- Pivot pin for a heavily loaded link between two fork ears. It is pushed in from one side.
- Depths count from the near ear's outer face.
- Near ear: 60 H7 bore, 0 to 30 mm. Eight M10 threads on an 88 mm circle in its face, with a ground shim of about 2.5 mm on top.
- A shaft seal, 60 × 80 × 8 mm, runs on the pin at 37 to 45 mm.
- Two tapered roller bearings, bore 50 mm, fill 50 to 98 mm, with an 8 mm ring between their inner rings.
- A loose spacer, bore 36 mm, fills 98 to 115 mm.
- Far ear: 36 mm bore, 115 to 137 mm, then a 44 mm washer with an M10 screw.
- Load: 70 kN across the pin at 74 mm. Bearing thrust of about 10 kN must not spread the ears.
- 1,600 needed yearly.

Entry from one side means diameters that only shrink: 60 mm in the near ear, 50 mm in the bearings, 36 mm in the far ear.

The weakest place is the step to 36 mm, just inside the second bearing. The far ear takes 37 kN at a lever of 30 mm, so the stress is about 240 MPa. Heat-treated 42CrMo4 has more than twice that; plain mild steel would yield.

The shoulder from 60 to 50 mm lies at 50 mm depth, against the first bearing. An M10 thread in the tip, 27 mm deep, lets the washer draw far ear, spacer and bearings against that shoulder. Thrust then stays within the pin.

A flange of 110 × 11 mm with eight holes fixes the pin to the near ear. The shim under it fills the gap that is left, so its screws do not bend the fork.

The part in build123d (millimetres):

```python
"""Link pin. z runs from the tip to the flange. The near (left) ear's outer face lies at z = 146, so depth is 146 - z."""

import math
from collections import namedtuple
from build123d import *

UP, DOWN = Vector(0, 0, 1), Vector(0, 0, -1)
LEFT = Vector(0, 1, 0)
FRONT = Vector(1, 0, 0)
ORIGIN = Vector(0, 0, 0)
PITCH = {4: 0.7, 5: 0.8, 6: 1, 8: 1.25, 10: 1.5, 12: 1.75, 16: 2, 20: 2.5, 32: 1.5}
TAP_DRILL = {4: 3.3, 5: 4.2, 6: 5, 8: 6.8, 10: 8.5, 12: 10.2, 16: 14, 20: 17.5, 32: 30.5}
CLEARANCE = {4: 4.5, 5: 5.5, 6: 6.6, 8: 9, 10: 11, 12: 13.5, 16: 17.5, 20: 22}
Bore = namedtuple("Bore", "name spots out d depth cored lead paired", defaults=(0, 0, False))  # flat-floored; a seat has a lead-in, and a paired one is finished in line with its mate
Spigot = namedtuple("Spigot", "name spots out d depth outside lead")
Groove = namedtuple("Groove", "name spots out d width bore lead", defaults=(0,))  # with a lead-in: a seat that is bored from behind
Land = namedtuple("Land", "name spots out width height depth")  # a rectangular face, cut down to the spots from that far out
Holes = namedtuple("Holes", "name spots out d depth thread full reamed", defaults=(0, 0, False))
Round = namedtuple("Round", "start outside inside", defaults=((),))  # steps of (diameter, z at which it ends)
Taper = namedtuple("Taper", "d end")  # a step that is a cone from the one before it to the one after
Ring = namedtuple("Ring", "bore d width")
Sheet = namedtuple("Sheet", "thickness corners holes windows flaps", defaults=((), (), ()))  # holes: (x, y, diameter)


def polar(radius, degrees):
    return radius * math.cos(math.radians(degrees)), radius * math.sin(math.radians(degrees))


def facing(at, out):
    out = Vector(out)
    return Plane(at, x_dir=FRONT if abs(out.X) < 1e-6 else LEFT if abs(out.Y) < 1e-6 else UP.cross(out), z_dir=out)


def evenly(count, first=0):
    return [first + 360 * k / count for k in range(count)]


def circle_of(at, out, d, angles):
    return [facing(at, out).from_local_coords(polar(d / 2, a)) for a in angles]


def tapped(name, spots, out, m, full, depth=0):
    return Holes(name, spots, out, TAP_DRILL[m], depth or full + 3 * PITCH[m], m, full)


def drilled(name, spots, out, m, wall):
    return Holes(name, spots, out, CLEARANCE[m], wall + 1)


JOURNAL = 0.01  # between a bearing's ring and a seat on which it slides: g6 on a shaft, G7 in a housing
EYE_BEARING, EYE_SEAL = Ring(50, 80, 20), Ring(60, 80, 8)  # 32010
EYE_SHOULDER = Ring(72, 80, 8)  # between the cups, with room for both cages
Bolts = namedtuple("Bolts", "circle angles m")
LINK_MID = 72
FORK_Y = (-6, 26, 116, 146)  # right ear, gap, left ear
PIN_TIP_D = 36
WASHER_SEAT = FORK_Y[0] + 15
LINK_PIN_SCREWS = Bolts(88, evenly(8), 10)


def polygon(corners):
    """A face through (x, y) corners; a third figure rounds that corner."""
    with BuildSketch() as sketch:
        with BuildLine():
            Polyline([p[:2] for p in corners], close=True)
        make_face()
        for radius in {p[2] for p in corners if len(p) > 2 and p[2]}:
            fillet([sketch.vertices().sort_by_distance(p[:2])[0] for p in corners if p[2:] == (radius,)], radius)
    return sketch.sketch


def spun(profile, at=ORIGIN, out=UP):
    """A solid of revolution through (radius, height) corners."""
    with BuildPart() as body:
        with BuildSketch(Plane.XZ):
            add(polygon(profile))
        revolve(axis=Axis.Z)
    return body.part if (at, out) == (ORIGIN, UP) else facing(at, out) * body.part


def cutter(cut):
    """What one machined feature takes away, below its mouth at the origin, or for a land above its face there."""
    if isinstance(cut, Land):
        return block(-cut.width / 2, cut.width / 2, -cut.height / 2, cut.height / 2, 0, cut.depth)
    r = cut.d / 2
    if isinstance(cut, Groove):
        mouth = [(r, cut.lead - cut.width), (r + cut.lead, -cut.width)] if cut.lead else [(r, -cut.width)]
        return spun([(0, 0), (r, 0), *mouth, (0, -cut.width)])
    if isinstance(cut, Spigot):
        return spun([(r - cut.lead, 0), (cut.outside / 2, 0), (cut.outside / 2, -cut.depth), (r, -cut.depth), (r, -cut.lead)])
    if isinstance(cut, Bore):
        mouth = [(r + cut.lead, 0), (r, -cut.lead)] if cut.lead else [(r, 0)]
        return spun([(0, 0), *mouth, (r, -cut.depth), (0, -cut.depth)])
    mouth = [(cut.thread / 2, 0), (cut.thread / 2, -cut.full), (r, -cut.full)] if cut.thread else [(r, 0)]
    return spun([(0, 0), *mouth, (r, -cut.depth), (0, -cut.depth - 0.6 * r)])


def contour(start, steps, side, chamfer=0.8, root=0.4):
    """(radius, z, corner radius) along a turned outside (side 1) or inside (-1): edges chamfered, roots as the tool's nose leaves them."""
    points, z = [], start
    for k, (d, end) in enumerate(steps):
        if d and not isinstance(steps[k], Taper):
            rises = [math.inf if n in (-1, len(steps)) else 0 if isinstance(steps[n], Taper) else side * (d - steps[n][0]) / 2 for n in (k - 1, k + 1)]
            sharp = max(rises) < 0 or side < 0 and d < 20  # a groove, or a drilled hole
            for level, way, rise in zip((z, end), (1, -1), rises):
                c = min(chamfer, rise / 2)
                points += [(d / 2, level, 0)] if sharp else [(d / 2 - side * c, level, 0), (d / 2, level + way * c, 0)][::way] if rise > 0 else [(d / 2, level, root)]
        z = end
    return points


def turned(size):
    """A stepped round piece."""
    end = size.outside[-1][1]
    with BuildPart() as piece:
        add(spun([(0, size.start), *contour(size.start, size.outside, 1), (0, end)]))
        if size.inside:
            bore = contour(size.start, size.inside, -1)
            add(spun([(0, bore[0][1]), *bore, (0, bore[-1][1])]), mode=Mode.SUBTRACT)
    return piece.part


def block(x0, x1, y0, y1, z0, z1, radius=0, along=Axis.Z):
    with BuildPart() as body:
        with Locations((x0, y0, z0)):
            Box(x1 - x0, y1 - y0, z1 - z0, align=Align.MIN)
        if radius:
            fillet(body.edges().filter_by(along), radius)
    return body.part


def bolt_circle(at, out, bolts):
    """Angles count about +y or +z, whichever way the holes are entered."""
    return circle_of(at, LEFT if out.Y else UP, bolts.circle, bolts.angles)


EYE_CONE = EYE_SHOULDER.width / 2 + EYE_BEARING.width  # from the middle of an eye's pair of bearings to either back face
LINK_FLANGE = Ring(EYE_SEAL.bore + 2, 110, 11)
LINK_SHIM = Sheet(2.5, LINK_FLANGE.d, [(0, 0, LINK_FLANGE.bore)] + [(*polar(LINK_PIN_SCREWS.circle / 2, a), CLEARANCE[LINK_PIN_SCREWS.m]) for a in LINK_PIN_SCREWS.angles])
LINK_PIN_END = FORK_Y[3] + LINK_SHIM.thickness + LINK_FLANGE.width
LINK_PIN = Round(WASHER_SEAT + 1, [(PIN_TIP_D - JOURNAL, LINK_MID - EYE_CONE + 2), (EYE_BEARING.bore - JOURNAL, LINK_MID + EYE_CONE),
                                 (EYE_SEAL.bore - JOURNAL, LINK_PIN_END - LINK_FLANGE.width), (LINK_FLANGE.d, LINK_PIN_END)])
LINK_END_SCREW = tapped("end screw", [UP * LINK_PIN.start], DOWN, 10, 27)
LINK_PIN_CUTS = [drilled("screws", bolt_circle(UP * LINK_PIN_END, UP, LINK_PIN_SCREWS), UP, LINK_PIN_SCREWS.m, LINK_FLANGE.width), LINK_END_SCREW]
blank = turned(LINK_PIN)
cuts = LINK_PIN_CUTS

with BuildPart() as piece:
    add(blank, clean=False)
    add([facing(spot, cut.out) * tool for cut, tool in zip(cuts, map(cutter, cuts)) for spot in cut.spots], mode=Mode.SUBTRACT)

result = piece.part
```
